- Gives a toy robot's driven wheel its grip on hard indoor floors.
- Datum: the wheel's inner face. From 1 to 4.6 mm the wheel has a seat that narrows from 22 to 21.8 mm; a 23.6 mm rim closes its inner end.
- The axle runs 13 mm above the floor.
- The wheel turns in an arch in the foot. Its diameter narrows from 27.2 mm, at 3.6 mm from the datum, to 25.8 mm at 5.1 mm.
- Each wheel carries 2.2 N and can be stalled against a wall until it slips.
- The plant fits it by hand from the open side, without glue. 400,000 a year.

Grip and fitting by hand both call for something soft that stretches, so the tyre is a plain ring moulded in TPE.

The axle's height sets the outside at 26 mm as moulded; the stretch adds about 0.4 mm. The bore is made 0.5 mm smaller than the wheel's seat all along its taper. That is a stretch of about 2%, easy for fingers, and it leaves the ring tight. It is pushed on until it meets the rim and covers the seat's full 3.6 mm.

The arch closes in toward the outside, so the last 1.2 mm of the tread tapers to 25 mm. Stretched on, the outer edge then clears the arch by about 0.4 mm; a straight tread would rub.

Only stretch and the wheel's load stop the ring from creeping on its smooth seat, which a stall test has to confirm.

The part in build123d (millimetres):

```python
"""Tyre."""

import math
from build123d import *

FLAT = Plane.XY
SUB = Mode.SUBTRACT


def sin(degrees):
    return math.sin(math.radians(degrees))


def cos(degrees):
    return math.cos(math.radians(degrees))


def sheet(*points):
    return Face(Wire.make_polygon(points))


def turned(seam, at, *levels):
    """A round body about the w axis at (u, v), through levels of (w, diameter)."""
    spots = [(levels[0][0], 0), *levels, (levels[-1][0], 0)]
    spots = [p for k, p in enumerate(spots) if k == 0 or p != spots[k - 1]]
    profile = sheet(*(seam.from_local_coords((at[0] + d / 2 * cos(37), at[1] + d / 2 * sin(37), w)) for w, d in spots))
    return Solid.revolve(profile, 360, Axis(seam.from_local_coords((*at, 0)), seam.z_dir))


tyre_d = 26
wheel_d = 22
wheel_w = 4.6
rim_t = 1
tyre_stretch = 0.5

with BuildPart() as tyre:
    add(turned(FLAT, (0, 0), (rim_t, tyre_d), (wheel_w - 1.2, tyre_d), (wheel_w, tyre_d - 1)))
    add(turned(FLAT, (0, 0), (rim_t, wheel_d - tyre_stretch), (wheel_w, wheel_d - 0.2 - tyre_stretch)), mode=SUB)

result = tyre.part
```
